Electricians want light on the cable in a clamp meter's jaws, but for insulation the lamp has to stay on the circuit board, well inside the case. This part brings the light out.

Datum: x from the centre line, y from the meter's foot, z from the case's seam, front toward −z.
- Lamp: at (−6, 114.5), shining toward −z. Leave it the space to z −7.5.
- Case floor: a channel 5.6 wide with its bottom at z −12.7, running toward +y.
- Exit: a slot 5.2 wide, from z −12.8 to −11.5, through the hand guard, whose outer face is at y 145.6. It is threaded in from inside, then glued.
- The exposed end gets knocked by cables and tools.
- 100,000 a year.

The light has to turn a right angle and then travel about 30 mm. A clear moulding does both without a separate mirror. In polycarbonate, light striking a surface at more than about 39° from its normal is wholly reflected, so a plain 45° facet at the corner turns the beam along the blade. Polycarbonate also stands knocks at the exposed end better than acrylic.

The section is 5 mm wide and 1.1 thick, which leaves 0.1 mm each side in the slot. The foot stands over the lamp, its end at z −7.6. The blade lies on the channel's bottom and ends at y 145.8, about 0.2 mm proud of the guard, so the rim of the slot does not shade it. The blade is straight, so it can be threaded through from inside. The inner corner has a 0.4 mm radius. The sides draft by 0.5° from the middle, and the tool is polished, since every face guides light.

The part in CadQuery (millimetres):

```python
"""Light pipe. Seen from its side: the foot faces the lamp, and a mirror at 45 degrees turns the light along the blade.

Here x is the meter's y, y is the meter's z, and z runs toward the meter's +x from the lamp's centre at x -6.
"""

import cadquery as cq

LAMP_AT, PIPE, PIPE_ZS, PIPE_END = (-6, 114.5), (5, 1.1), (-7.6, -12.7), 145.8  # the lamp is on the board; a light pipe leads to the guard

(foot, floor), t, y = PIPE_ZS, PIPE[1], LAMP_AT[1] - PIPE[1] / 2
bend = 0.4

side = (
    cq.Workplane("XY")
    .moveTo(y, foot)
    .lineTo(y, floor + t)
    .lineTo(y + t, floor)
    .lineTo(PIPE_END, floor)
    .lineTo(PIPE_END, floor + t)
    .lineTo(y + t + bend, floor + t)
    .tangentArcPoint((y + t, floor + t + bend), relative=False)
    .lineTo(y + t, foot)
    .close()
)
pipe = side.extrude(PIPE[0] / 2, both=True, taper=0.5)

result = pipe
```
